- A tray that lowers a vehicle's battery below the hull floor and closes the floor's opening watertight. One per vehicle, 100 a year.
- Datum: centre of the opening, on the floor's upper face. The floor is 2 mm thick, its opening 208 (x) by 272.4 (y).
- Battery: 150 (x) by 260 (y) by 72 high, 3.4 kg, on foam that is 4 thick when fitted. Its underside must come to z -17.
- Flat cheeks, 2 thick, close the tray's ends from y ±134 outward.
- A hold-down bridge stands on four M4 studs at x ±119, y ±55. Shocks of 2 g act up or down.
- Stones and ruts pass beneath; nothing may hang below z -30.
- The floor outside the opening must stay unpierced.

The underside at -17, less 4 of foam, puts the tray's inner face at -21. With 2 mm sheet its outside is at -23, well inside the -30 allowed.

I bend it from one piece of 5052-H32, the weldable sheet alloy, with four bends. The flanks slope at 45°, so the tray slides over a stone instead of catching it, and the bends stay gentle. The bottom is 160 wide outside, enough for the battery's 150 and its foam.

At the top the sheet turns out into laps 25 wide that lie on the floor. They give the weld a flat overlap, and they also take the bridge's studs: the four 4 mm holes go through the laps only, with unbroken floor beneath. At 2 g the battery pulls 67 N, or 17 N per stud.

The tray is 268 long, so that with its cheeks it measures 272 and drops into the opening with 0.2 to spare at each end.

CAD program (FreeCAD, mm):

```python
"""Battery well. z is the height above the ground: the datum, on the floor's upper face, lies at z = 262."""

import FreeCAD as App
import Part
from FreeCAD import Vector

FLOOR_Z = 260
BOTH = (-1, 1)
SHEET, BEND_R = 2, 2
WELL_X, WELL_Y, WELL_Z = 80, 136, 239  # the battery's well under the floor
WELL_LAP_X = 128
WELL_TOP_X = WELL_X + FLOOR_Z + SHEET - WELL_Z
FLOOR_TOP = FLOOR_Z + SHEET
BRIDGE_STUDS = [(sx * 119, sy * 55) for sx in BOTH for sy in BOTH]


def both_ways(points):
    """The points and their mirror images in x."""
    return [*points, *[(-x, y) for x, y in reversed(points) if x]]


def inner_line(outside, thickness):
    """The inner face of a sheet whose outer face runs through the points, with the metal on its left."""
    runs = [(b - a).normalize() for a, b in zip(outside, outside[1:])]
    normals = [Vector(-d.z, 0, d.x) for d in runs]
    pairs = zip([normals[0], *normals], [*normals, normals[-1]])
    return [p + (m + n) * (thickness / (1 + m.dot(n))) for p, (m, n) in zip(outside, pairs)]


def sheet_section(outside, thickness, y):
    """The sheet's section, with sharp bends, on the plane at y."""
    outer = [Vector(x, y, z) for x, z in outside]
    inner = inner_line(outer, thickness)
    return Part.Face(Part.makePolygon([*outer, *reversed(inner), outer[0]]))


def bend_edges(shape, heights):
    """The edges along y at the given heights, without those at the ends of the laps."""
    return [
        e for e in shape.Edges
        if e.BoundBox.XLength < 0.01 and e.BoundBox.ZLength < 0.01
        and abs(e.CenterOfMass.x) < WELL_LAP_X - 1
        and any(abs(e.CenterOfMass.z - z) < 0.01 for z in heights)
    ]


WELL_SECTION = both_ways([(-WELL_LAP_X, FLOOR_TOP), (-WELL_TOP_X, FLOOR_TOP), (-WELL_X, WELL_Z)])

half_y = WELL_Y - SHEET
well = sheet_section(WELL_SECTION, SHEET, -half_y).extrude(Vector(0, 2 * half_y, 0))

# the inside of each bend, then its outside
well = well.makeFillet(BEND_R, bend_edges(well, (FLOOR_TOP, WELL_Z + SHEET)))
well = well.makeFillet(BEND_R + SHEET, bend_edges(well, (FLOOR_TOP + SHEET, WELL_Z)))

well = well.cut([Part.makeCylinder(2, SHEET, Vector(x, y, FLOOR_TOP)) for x, y in BRIDGE_STUDS])

result = well
Part.show(result)
```
